- Carrier of a slam latch: runs in a fixed channel and holds a tilting bolt and its adjusting nut.
- Datum: hatch hole's centre, underside of the latch's flange; y towards the frame, z outwards.
- Channel: 14.2 mm wide, roof z −11.8, rear wall y −19.4; walls end at z −24, open below. Greased side rails 2 mm high, 1.8 mm proud, at z −17, end at y 20. Travel: at least 10 mm.
- Handle's tab: 7.6 mm wide, pushes back from y 18.3, down to z −17.
- Spring: 6.5 mm outside, axis z −17.5, from y −19.4 to 8.
- Bolt: 7.2 mm between cheeks; 3 mm grooved pin, 3.1 over its ridges, at y −6, z −34.
- M3 screw from below at y 13, up to z −14.3; nut 5.5 mm across flats, 4 high, within z −24.8 to −18.3; 500 N inwards.
- Bolt's load: 250 N inwards at y 31.
- Salt spray; 20,000 a year.

Acetal runs easily on greased metal rails and cannot rust. At this volume it is injection moulded, parted on the middle plane, with side cores for the spring bore, screw hole and nut slot.

Wings above and below each rail form grooves 2.25 mm high, for 0.25 mm of play. The slide is 30 mm long. Two prongs pass the tab to y 21, so it grips the rails to their front end. The 250 N at y 31 then presses about 346 N there and 96 N at the rear. The rear end at y −9 leaves 10.4 mm of travel; the lug's eye reaches back to y −9.5, but passes below the rear wall.

The nut pushes into a tight slot from the front. A 2.5 mm floor under it carries the screw's 500 N, and a 2 mm ledge above takes the push of a slam. The bolt's lug is 6.6 mm wide, and its 2.95 mm hole grips the pin's ridges.

CAD program (CadQuery, mm):

```python
"""Slide."""

import cadquery as cq
from math import radians, tan

WALL = 1.8
BOWL_DEPTH = 10
CHANNEL_W = 14.2
ROOF_Z = -BOWL_DEPTH - WALL
RAIL_W = 1.8
RAIL_H = 2
RAIL_Z = -17
TAB_W = 7.6
TAB_Y = 18.3
PLAY, DRAFT, MOULD_R = 0.25, 1, 0.5
SLIDE_REAR, SLIDE_FRONT, WING_T = -9, 21, 3.2  # it reaches forward on both sides of the tab, so as not to cock
BOX_Y, BOX_Z = 7, -26  # box round the lock nut
SPRING_Z, BORE_D, BORE_END = -17.5, 7, 8
LUG_D, LUG_W, LUG_T, LUG_ROOT = 7, 6.6, 3, 14
HINGE_Y, HINGE_Z, LUG_HOLE = -6, -34, 2.95  # grips the bolt pin, ISO 8742, whose ridges are 3.1 across
ADJUST_Y, ADJUST_HOLE, TIP_HOLE, LEDGE = 13, 3.3, 4.3, 2
NUT_AF, NUT_AC, NUT_H, NUT_Z, NUT_GRIP = 5.5, 6.4, 4, -23.5, 0.08  # ISO 10511 M3, wedged in its slot


def slide_cores(beyond=1):
    """The spring's bore, the adjusting screw's hole, and the lock nut's slot with the room for the tab."""
    slope = tan(radians(DRAFT / 2))
    deep = BORE_END - SLIDE_REAR
    bore = cq.Workplane(obj=cq.Solid.makeCone(
        BORE_D / 2 - deep * slope, BORE_D / 2 + beyond * slope, deep + beyond,
        cq.Vector(0, BORE_END, SPRING_Z), cq.Vector(0, -1, 0)))

    step = NUT_Z + NUT_H + LEDGE  # the ledge over the nut takes the slam
    high = ROOF_Z - step + beyond
    tip = cq.Solid.makeCone(TIP_HOLE / 2, TIP_HOLE / 2 + high * slope, high,
                            cq.Vector(0, ADJUST_Y, step), cq.Vector(0, 0, 1))
    hole = (
        cq.Workplane("XY", origin=(0, ADJUST_Y, BOX_Z))
        .circle(ADJUST_HOLE / 2)
        .extrude(step - BOX_Z)
        .union(cq.Workplane(obj=tip))
    )

    nut_rear = ADJUST_Y - NUT_AC / 2
    length = SLIDE_FRONT - nut_rear
    spread = 2 * length * slope
    room = cq.Workplane("XY", origin=(0, TAB_Y, BOX_Z)).box(
        TAB_W + 2 * PLAY, SLIDE_FRONT - TAB_Y + beyond, ROOF_Z - BOX_Z, centered=(True, False, False))
    slot = (
        cq.Workplane("XZ", origin=(0, nut_rear, NUT_Z + NUT_H / 2))
        .rect(NUT_AF, NUT_H - NUT_GRIP)
        .workplane(offset=-length)
        .rect(NUT_AF + spread, NUT_H - NUT_GRIP + spread)
        .loft(ruled=True)
        .union(room)
    )
    return bore, hole, slot


top = ROOF_Z - PLAY
belly = 2 * SPRING_Z - top
neck, groove = CHANNEL_W / 2 - RAIL_W - PLAY, RAIL_H + PLAY

# spring tube and nut box
points = [(SLIDE_REAR, top), (SLIDE_REAR, belly), (BOX_Y, belly), (BOX_Y, BOX_Z), (TAB_Y, BOX_Z), (TAB_Y, RAIL_Z - WING_T),
          (SLIDE_FRONT, RAIL_Z - WING_T), (SLIDE_FRONT, RAIL_Z + WING_T), (TAB_Y, RAIL_Z + WING_T), (TAB_Y, top)]
outline = cq.Wire.makePolygon([cq.Vector(0, y, z) for y, z in points], close=True)
outline = outline.fillet2D(MOULD_R, outline.Vertices())
side = outline.offset2D(-neck * tan(radians(DRAFT)), "intersection")[0].moved(cq.Location(cq.Vector(neck, 0, 0)))
slide = cq.Workplane(obj=cq.Solid.makeLoft([outline, side])).mirror("YZ", union=True)

# wings above and below the rails
wings = (
    cq.Workplane("YZ", origin=(0, (SLIDE_REAR + SLIDE_FRONT) / 2, RAIL_Z))
    .rarray(1, groove + WING_T, 1, 2)
    .rect(SLIDE_FRONT - SLIDE_REAR - 2 * MOULD_R, WING_T)
    .extrude(CHANNEL_W / 2 - PLAY, both=True)
    .edges("|X")
    .fillet(MOULD_R)
    .faces("<X or >X")
    .edges()
    .chamfer(PLAY)
)

# lug for the bolt
rear = SLIDE_REAR + MOULD_R
lug = (
    cq.Workplane("YZ")
    .polyline([(rear, belly + 1), (rear, HINGE_Z), (HINGE_Y + LUG_T, HINGE_Z), (rear + LUG_ROOT, belly + 1)])
    .close()
    .extrude(LUG_T / 2, both=True)
)
hinge = cq.Workplane("YZ", origin=(0, HINGE_Y, HINGE_Z))
eye = hinge.circle(LUG_D / 2).extrude(LUG_W / 2, taper=DRAFT).mirror("YZ", union=True)

slide = (
    slide.union(wings)
    .union(lug)
    .union(eye)
    .edges(cq.selectors.BoxSelector((-LUG_T, HINGE_Y, belly - MOULD_R), (LUG_T, 0, belly + MOULD_R)))
    .fillet(2 * MOULD_R)
    .cut(cq.Workplane("YZ", origin=(0, HINGE_Y, HINGE_Z)).circle(LUG_HOLE / 2).extrude(LUG_W, both=True))
)
for core in slide_cores():
    slide = slide.cut(core)

result = slide
```
